In a motor's holding brake, springs pinch this disc between a sliding armature and a fixed plate. Distances run from its armature face.

- Clamping force: 276 N. It must hold 3 N m with worn faces.
- Armature: 70 mm across, 21 mm bore.
- Fixed plate: 39 mm bore, on the disc's other side.
- Three spacers, 6.5 mm across, at radius 30 surround the disc. They are ground to suit its thickness.
- Hub on the shaft: eight straight spline teeth 6 mm wide, 26 mm at the root and 30 mm over the tips, from 2.9 to 12.9 mm. The disc slides on it and turns with it.
- With the brake released it runs free at 5,000 rpm, with 0.3 mm of total play.
- Nothing may stand beyond 13 mm. 30,000 a year.

The disc is all friction material, a filled phenolic pressed hot in a shut mould, so no lining has to be bonded to a carrier.

Only a ring from radius 21 to 26 touches on each face; inside it the faces are relieved by 0.5 mm. That keeps the mean radius at 23.5 mm, and with a friction of 0.35 the brake holds 2 x 0.35 x 276 x 0.0235 = 4.5 N m. The rim clears the spacers by 0.75 mm.

The ring is 4 mm thick, too short for a spline. A boss 36.5 mm across therefore reaches through the fixed plate, to 11 mm in all, and its teeth overlap the hub's by about 7 mm. The spline is tightest 7 mm in and opens by 0.6 degrees both ways, so the mould's cores release and the disc can align itself. A new disc therefore bears only at that tightest place, on a band about 0.6 mm long. Each tooth takes some 40 N there, or about 50 MPa if the compound's modulus is 10 GPa; filled phenolics bear 100 MPa and more, so it holds. The band lengthens as the teeth bed in. After about 0.04 mm of wear they bear over the whole 7 mm, at 4 MPa on the 10 mm² between their rounded corners.

CAD program (CadQuery, mm):

```python
"""Friction disc. Its splined boss reaches forward through the brake plate; the spline's draft crowns the teeth."""

from math import asin, cos, degrees, radians, sin, tan
import cadquery as cq


def every(count, first=0):
    return [first + k * 360 / count for k in range(count)]


DISC_T = 4
DISC_D, DISC_RELIEF_R, DISC_RELIEF, DISC_BOSS_D, DISC_LEN, DISC_WAIST = 52, 21, 0.5, 36.5, 11, 7
SPLINES = 8
SPLINE_D = 30
SPLINE_ROOT_D = 26
SPLINE_W = 6
SPLINE_PLAY = 0.1


def polar(r, angle):
    return r * cos(radians(angle)), r * sin(radians(angle))


def spline(z, play=0.0):
    """The straight-sided spline between brake hub and friction disc."""
    outer, root = SPLINE_D / 2 + play, SPLINE_ROOT_D / 2 + play
    half_width = SPLINE_W / 2 + play
    tip, foot = degrees(asin(half_width / outer)), degrees(asin(half_width / root))
    section = cq.Workplane("XY", origin=(0, 0, z)).moveTo(*polar(root, -foot))
    for a in every(SPLINES):
        section = (
            section.lineTo(*polar(outer, a - tip))
            .threePointArc(polar(outer, a), polar(outer, a + tip))
            .lineTo(*polar(root, a + foot))
            .threePointArc(polar(root, a + 180 / SPLINES), polar(root, a + 360 / SPLINES - foot))
        )
    face = cq.Face.makeFromWires(section.close().val())
    return face.fillet2D(0.4, face.Vertices()).outerWire()


rim, relief, hub = DISC_D / 2, DISC_RELIEF_R - DISC_RELIEF, DISC_BOSS_D / 2
disc = (
    cq.Workplane("XZ")
    .polyline([
        (0, DISC_RELIEF), (relief, DISC_RELIEF), (DISC_RELIEF_R, 0), (rim - 0.1, 0),
        (rim, DISC_T / 2), (rim - 0.1, DISC_T), (DISC_RELIEF_R, DISC_T), (relief, DISC_T - DISC_RELIEF),
        (hub + 0.5, DISC_T - DISC_RELIEF), (hub, DISC_T), (hub - 0.2, DISC_LEN), (0, DISC_LEN),
    ])
    .close()
    .revolve(360, (0, 0, 0), (0, 1, 0))
)
bore = cq.Solid.makeLoft(
    [spline(z, SPLINE_PLAY + abs(z - DISC_WAIST) * tan(radians(0.6))) for z in (0, DISC_WAIST, DISC_LEN)],
    True,
)

result = disc.cut(cq.Workplane(obj=bore))
```
